This piece carries the output shaft of a belt drive and bolts the drive to a machine bracket. Datum: the mounting face, forward positive.

- Bracket: 10 mm thick, bore 36 H8, four M4 screws on a 51.5 mm circle at 0°, reaching 8 mm in.
- Front bearing 6201 (12 × 32 × 10): front face at +9.7; its outer ring must float 0.3 mm.
- Rear bearing 6001 (12 × 28 × 8): from −6 to −14, located both ways.
- Behind it turn a 16.5 mm collar, −14 to −16, and a 35 mm plate, −16 to −20.5.
- Gear barrel: mouth 57.5 mm, floor at −20; four M3 screws on a 48 mm circle at 45°, 8 mm in; one 3 mm pin on 50 mm at 22.5°, 4.7 mm in.
- Peak loads: 1,730 N on the front bearing, 960 N opposed on the rear, 11 N m torque.
- Indoors; 400 a year.

The two bearing seats must share an axis with the 36 mm pilot and the barrel's register, so the piece is turned from 6061-T6 bar with those faces cut in one chucking. At 400 a year, bar needs no casting tool.

The pilot is 10.5 mm long and holds the 6201, which leaves a 2 mm wall inside the bracket's bore. Pressure on that seat is 1,730 / (32 × 10) = 5.4 MPa, which is light for aluminium. The 32 mm bore ends at −0.6, which gives the front ring its 0.3 mm of float.

The 6001 enters from the front and stops on a shoulder with a 24 mm bore. A groove 29.4 mm across and 1.3 mm wide takes a circlip in front of it. Behind the shoulder, a 37 mm well clears the turning plate by 1 mm a side.

The M4 threads are 8 mm deep, twice their diameter, as suits aluminium. The M3 holes come from behind at 45°, between them.

The part in CadQuery (millimetres):

```python
"""Output flange."""

import cadquery as cq

SLIP = 0.03
PRESS = 0.02
H7 = 0.01
LEAD_IN = 0.4
PITCH = {2.5: 0.45, 3: 0.5, 4: 0.7}
B6201 = (12, 32, 10, 18.4, 18.9)
B6001 = (12, 28, 8, 17.1, 17.6)
CARRIER_D = 35
PILOT_D, PILOT_L = 36, 10.5
FLANGE_L, CARRIER_WELL_D = 20, CARRIER_D + 2
BEARING_FRONT_Z = 9.7
MOUNT_HOLES, MOUNT_TAP = (51.5, 4, 0), (4, 8, 10.5)
REGISTER_D = 57.5
BEARING_GAP, BEARING_FLOAT = 5.7, 0.3
STEP_Z, CIRCLIP_Z = BEARING_FRONT_Z - B6201[2] - BEARING_FLOAT, BEARING_FRONT_Z - B6201[2] - BEARING_GAP
BEARING_REAR_Z = CIRCLIP_Z - B6001[2]
SHOULDER_Z, SHOULDER_BORE = BEARING_REAR_Z - 1.5, 24
CIRCLIP_D = 29.4
CIRCLIP_GROOVE = 1.3
BARREL_SCREWS = (48, 4, 45)
BARREL_TAP = (3, 9, 11)
FLANGE_DOWEL, DOWEL_D, DOWEL_L = (50, 1, 22.5), 3, 8


def disc(d, bottom, top):
    return cq.Workplane("XY", origin=(0, 0, bottom)).circle(d / 2).extrude(top - bottom)


def drilled_around(body, circle, z, d, depth):
    """Blind holes around a pitch circle at height z; a negative depth goes down."""
    pitch_d, count, first = circle
    return (
        body.copyWorkplane(cq.Workplane("XY", origin=(0, 0, z)))
        .polarArray(pitch_d / 2, first, 360, count)
        .circle(d / 2)
        .cutBlind(depth)
    )


def tapped(body, circle, z, tap, direction):
    thread, depth, drilled = tap
    body = drilled_around(body, circle, z, thread, direction * depth)
    return drilled_around(body, circle, z, thread - PITCH[thread], direction * drilled)


register = (
    disc(REGISTER_D - SLIP, -FLANGE_L, 0)
    .faces(">Z").edges().chamfer(0.2)
    .faces("<Z").edges().chamfer(0.5)
)
pilot = disc(PILOT_D - SLIP, 0, PILOT_L).faces(">Z").edges().chamfer(0.7)

flange = (
    register.union(pilot)
    .cut(disc(B6201[1] + H7, STEP_Z, PILOT_L))
    .cut(disc(B6001[1] + H7, BEARING_REAR_Z, STEP_Z))
    .cut(disc(SHOULDER_BORE, SHOULDER_Z, BEARING_REAR_Z))
    .cut(disc(CARRIER_WELL_D, -FLANGE_L, SHOULDER_Z))
)
flange = flange.faces(">Z").edges(cq.selectors.RadiusNthSelector(0)).chamfer(0.3)
flange = flange.faces("<Z").edges(cq.selectors.RadiusNthSelector(0)).chamfer(0.3)
# lead-in of the rear bearing seat
flange = flange.edges("%CIRCLE").edges(cq.selectors.RadiusNthSelector(1)).edges(">Z").chamfer(LEAD_IN)

flange = flange.cut(disc(CIRCLIP_D, CIRCLIP_Z, CIRCLIP_Z + CIRCLIP_GROOVE))
flange = tapped(flange, MOUNT_HOLES, 0, MOUNT_TAP, -1)
flange = tapped(flange, BARREL_SCREWS, -FLANGE_L, BARREL_TAP, 1)
flange = drilled_around(flange, FLANGE_DOWEL, -FLANGE_L, DOWEL_D - PRESS, DOWEL_L / 2 + 1.5)

result = flange
```
